A door stay stops our cabinet's door at 100°. We need the piece that ties it to the door.

The door is hollow: a 2 mm aluminium inner panel, which may be slotted, with 22.5 mm of room in front of it before the outer skin. The stay, a strip 2 mm thick, turns on an upright M5 pin 140 mm from the hinges and 14 mm behind the panel's back face. Its upper side runs 0.5 mm below your part. Towards the door's middle, a fixed tab begins 24 mm from the pin. The door opening's upper edge is 13 mm above your part's underside.

When someone pushes the open door's edge with 100 N, the stay pulls with 100 × 508/109.5 = 464 N. At the pin that is 339 N straight out of the panel and 317 N sideways, towards the hinge.

Indoor use, wiped with ethanol; 300 a year.

A 2 mm panel shouldn't take 464 N at one spot, so the load is spread from inside. A flat strip stands on edge against the panel, 220 mm long and 20 mm deep, and leaves 2.5 mm to the skin. From its middle a tongue 24 mm wide comes out through a slot and carries the pin in a 5.3 mm hole.

Rib and tongue are one laser-cut piece of 3 mm aluminium 5052, so the pull crosses no joint on its way into the rib. Aluminium can be welded to the panel and is coated with it.

The stay's middle lies 3 mm below the tongue's. At the root that gives 339 × 3/(24 × 3²/6) = 28 MPa. The sideways pull, 16 mm from the rib, adds 317 × 16/(3 × 24²/6) = 18 and the direct pull 5: 51 MPa. It also twists the root, with 3 × 317 × 3/(24 × 3²) = 13 of shear. Together that counts as √(51² + 3 × 13²) = 56, below the 65 at which annealed 5052 may yield.

The tongue clears the fixed tab by 12 mm.

The part in OpenSCAD (millimetres):

```openscad
// Stay rib. Stiffens the door from within; its tongue comes through the inner panel and carries the stay.

$fn = 96;

THICK = 2;
DOOR_T = 26;
STAY_W = 18;
STAY_ENDS = [[40, 114], [55, 14]];
RIB_L = 220;
RIB_W = 20;
RIB_T = 3;
TONGUE_W = 24;
TONGUE_R = 6;
M5_CLEAR = 5.3;

back = DOOR_T - THICK - STAY_ENDS[0][0];

module plan() {
    difference() {
        union() {
            translate([back - RIB_W, -RIB_L / 2])
                square([RIB_W, RIB_L]);
            // The tongue starts inside the rib, so only its free corners show as round.
            offset(r = TONGUE_R) offset(delta = -TONGUE_R)
                translate([back - RIB_W / 2, -TONGUE_W / 2])
                    square([STAY_W / 2 - back + RIB_W / 2, TONGUE_W]);
        }
        circle(d = M5_CLEAR);
    }
}

module rib() {
    linear_extrude(RIB_T) plan();
}

rib();
```
